This cap closes the nose of a router spindle round its turning shaft, in fine wood dust. It also holds the front bearings' outer rings, which push forward with up to 7.35 kN at tool release.

Distances run forward from the front bearing's face, angles from the slide side. The bearing is 72 mm outside. Its seat in the bearing head runs on to the head's face at 2 mm, which is 120 mm across. That face has six M5 threads on a 106 mm circle, from 30°, and a sealing-air outlet at 180° on the same circle.

A labyrinth ring turns inside the cap at up to 30,000 rpm. It is 57 mm across up to 19 mm, and 88 mm from there to 27 mm. Most of the air must leave at the nose, and a little toward the bearings to hold their oil back. Spent oil leaves by a 4 mm tube on an M5 fitting. Yearly need: 300.

The cap clamps, seals and drains, so its bore is a row of rooms, turned in 42CrMo4 in line with the register.

The register is 71.97 mm across and 2.02 mm long in a room of 2 mm, so it nips the outer rings by 0.02 mm. Six M5 screws take the release force: 7,350 / 6 / 14.2 = 86 MPa each.

Next to the bearing a 66 mm room, 8.5 mm deep, gathers spent oil. Its drain lies at 240°, midway between two screws. Then comes a land of 57.3 mm, 0.15 mm clear of the ring, and a second 66 mm room where the air arrives through a drilling from the head and a plugged cross passage. At the mouth the bore is 88.6 mm, a gap of 0.3 mm.

The way out is thus π × 88 × 0.3 = 83 mm², against π × 57 × 0.15 = 27 mm² inward. Most of the air blows dust away from the nose, and the rest drives the oil to its drain.

The model, in OpenSCAD:

```openscad
// Front cap.

$fn = 96;

eps = 0.01;
EDGE = 0.4;  // chamfer or round on edges that a hand meets

FRONT_BEARING = [50, 72, 12];  // ISO 15 size 71910, fed with oil-air: dm x n is 1.83 million at 30,000 rpm
NOSE_SCREWS = [for (k = [0:5]) 53 * [cos(30 + k * 60), sin(30 + k * 60)]];
NOSE_AIR = [-53, 0];
HEAD_D = 120;
ABUTMENT_D = 57;
ABUTMENT_BORE = 66;
REGISTER_L = 2;
NIP = 0.02;  // the front cap's register is ground so much longer than the room for it, and clamps the outer rings
RING_RIM = 88;
RING_STEP = 19;
LABYRINTH = 0.6;
FRONT_CAP_L = 25;
AIR_LAND = ABUTMENT_D + 0.3;
AIR_FROM = 13;
AIR_TO = RING_STEP - LABYRINTH;  // the way out has three times the area of the gap toward the bearings
CAP_AIR_Y = (AIR_FROM + AIR_TO) / 2;
OIL_ROOM_L = 8.5;  // spent oil gathers here, and the sealing air drives it to the drain and keeps it from the nose

// profiles as [diameter, y]
FRONT_CAP_OUT = [
    [FRONT_BEARING[1] - 0.03, -NIP],
    [FRONT_BEARING[1] - 0.03, REGISTER_L],
    [HEAD_D - 2 * EDGE, REGISTER_L],
    [HEAD_D, REGISTER_L + EDGE],
    [HEAD_D, FRONT_CAP_L - 1],
    [HEAD_D - 2, FRONT_CAP_L]
];
FRONT_CAP_BORE = [
    [ABUTMENT_BORE, -NIP],
    [ABUTMENT_BORE, OIL_ROOM_L],
    [AIR_LAND, OIL_ROOM_L],
    [AIR_LAND, AIR_FROM],
    [ABUTMENT_BORE, AIR_FROM],
    [ABUTMENT_BORE, AIR_TO],
    [RING_RIM + LABYRINTH, AIR_TO],
    [RING_RIM + LABYRINTH, FRONT_CAP_L - EDGE],
    [RING_RIM + LABYRINTH + 2 * EDGE, FRONT_CAP_L]
];

function reverse(list) = [for (i = [len(list) - 1:-1:0]) list[i]];

// A ring around the y axis
module turn(outside, bore) {
    rotate([-90, 0, 0])
        rotate_extrude($fn = 360)
            polygon([for (p = concat(outside, reverse(bore))) [p[0] / 2, p[1]]]);
}

// A hole down from the origin, its mouth toward +z
module drill(d, depth) {
    translate([0, 0, -depth])
        cylinder(d = d, h = depth + eps);
}

// Places a hole in the rim, its mouth facing outward; the angle runs from x to z
module on_rim(angle, y) {
    rotate([0, -angle, 0])
        translate([HEAD_D / 2, y, 0])
            rotate([0, 90, 0])
                children();
}

// A radial passage through a ring, tapped M5 for the fitting of a 4 mm tube.
module oil_port(angle, rim, bore, y) {
    on_rim(angle, y) {
        drill(4.2, (rim - bore) / 2 + 0.5);
        drill(5, 8);
    }
}

difference() {
    turn(FRONT_CAP_OUT, FRONT_CAP_BORE);

    // screws
    for (p = NOSE_SCREWS)
        translate([p[0], FRONT_CAP_L, p[1]])
            rotate([-90, 0, 0]) {
                drill(5.5, FRONT_CAP_L - REGISTER_L + eps);
                drill(10, 5.5);
            }

    // air from the head
    translate([NOSE_AIR[0], REGISTER_L, NOSE_AIR[1]])
        rotate([90, 0, 0])
            drill(3, CAP_AIR_Y - REGISTER_L);

    // cross passage, tapped M4
    on_rim(180, CAP_AIR_Y) {
        drill(3.3, 27.5);
        drill(4, 6);
    }

    // oil drain before the bearings
    oil_port(240, HEAD_D, ABUTMENT_BORE, OIL_ROOM_L - 2.5);
}
```
